On each end of a gripper's housing a plate holds one end of the rod that guides both jaws, and closes the jaw channel. Taking the housing's front edge and the channel's mid-plane as datums, the rod's 16.04 mm end, 11 mm long, is pressed in 19.5 mm back; two 6 mm dowels stand 7 mm out of the housing 20 mm back and 23 mm above and below, and M6x14 screws enter tapped holes, 10.5 mm deep, 7.5 and 79.5 mm back at the same heights. The end face is 87 mm long and flat over 65 mm of height, there is 21 mm of room outward, the rod pulls forward with up to 530 N, and 600 plates are needed a year.

What matters is where this plate puts the rod, so the rod's seat and the dowel holes are cut in one set-up and held to 0.02 mm. The plate is milled from 6061-T6 flat bar and black anodised with the seats masked.

At 11.5 mm thick it takes the 11 mm rod end just below its outer face. The pull then presses the seat with only 530/(16 x 11) = 3 MPa. The same thickness sinks the M6 heads 6.5 mm and leaves 5 mm under them, so 9 mm of each screw reaches the housing.

The rod's hole goes right through, so the rod can be pressed out again. The dowel holes are blind, 7.5 mm deep, and shut the dowels in. The outline, 87 x 63 mm, stays within the flat of the end face.

The model, in build123d:

```python
"""Side plate. z = 0 is the face on the body, x runs back from the front edge.

Its holes are symmetrical about y = 0, the channel's mid-plane, so the same plate fits either end.
"""

from build123d import *

CLEARANCE_HOLE = {2.5: 2.9, 6: 6.6, 8: 9, 10: 11}  # ISO 273, medium
COUNTERBORE = {6: 11, 8: 14, 10: 18}
EDGE = 0.5  # broken edges and hole mouths
BODY_L = 87
GUIDE_Y = 19.5
GUIDE_END_D = 16
PLATE_H, PLATE_T, PLATE_CORNER = 63, 11.5, 1
PLATE_SCREWS_Y = (7.5, 79.5)
PLATE_SCREW_Z = 23
PLATE_SINK = 6.5
DOWEL_D = 6
DOWEL_Y = 20
DOWEL_DRILL = 5.8
DOWEL_IN_PLATE = 7.5
REAM_RUN_OUT = 1
CENTRED = Align.CENTER
SIDES = (-1, 1)
PLATE_HOLES = [(y, s * PLATE_SCREW_Z) for y in PLATE_SCREWS_Y for s in SIDES]
DOWEL_HOLES = [(DOWEL_Y, s * PLATE_SCREW_Z) for s in SIDES]


def dowel_hole(depth):
    """Cuts a blind reamed hole at each current location."""
    CounterSinkHole(DOWEL_D / 2, DOWEL_D / 2 + EDGE, depth, 90)
    Hole(DOWEL_DRILL / 2, depth + REAM_RUN_OUT)


inner_face, outer_face = Plane((0, 0, 0), (1, 0, 0), (0, 0, -1)), Plane.XY.offset(PLATE_T)
with BuildPart() as plate:
    with BuildSketch() as outline:
        Rectangle(BODY_L, PLATE_H, align=(Align.MIN, CENTRED))
        chamfer(outline.vertices(), PLATE_CORNER)
    extrude(amount=PLATE_T)
    chamfer(plate.edges().group_by(Axis.Z)[-1], EDGE)
    with Locations(outer_face), Locations(*PLATE_HOLES):
        CounterBoreHole(CLEARANCE_HOLE[6] / 2, COUNTERBORE[6] / 2, PLATE_SINK)
    with Locations(inner_face, outer_face), Locations((GUIDE_Y, 0)):
        CounterSinkHole(GUIDE_END_D / 2, GUIDE_END_D / 2 + EDGE, PLATE_T, 90)
    with Locations(inner_face), Locations(*DOWEL_HOLES):
        dowel_hole(DOWEL_IN_PLATE)

result = plate.part
```
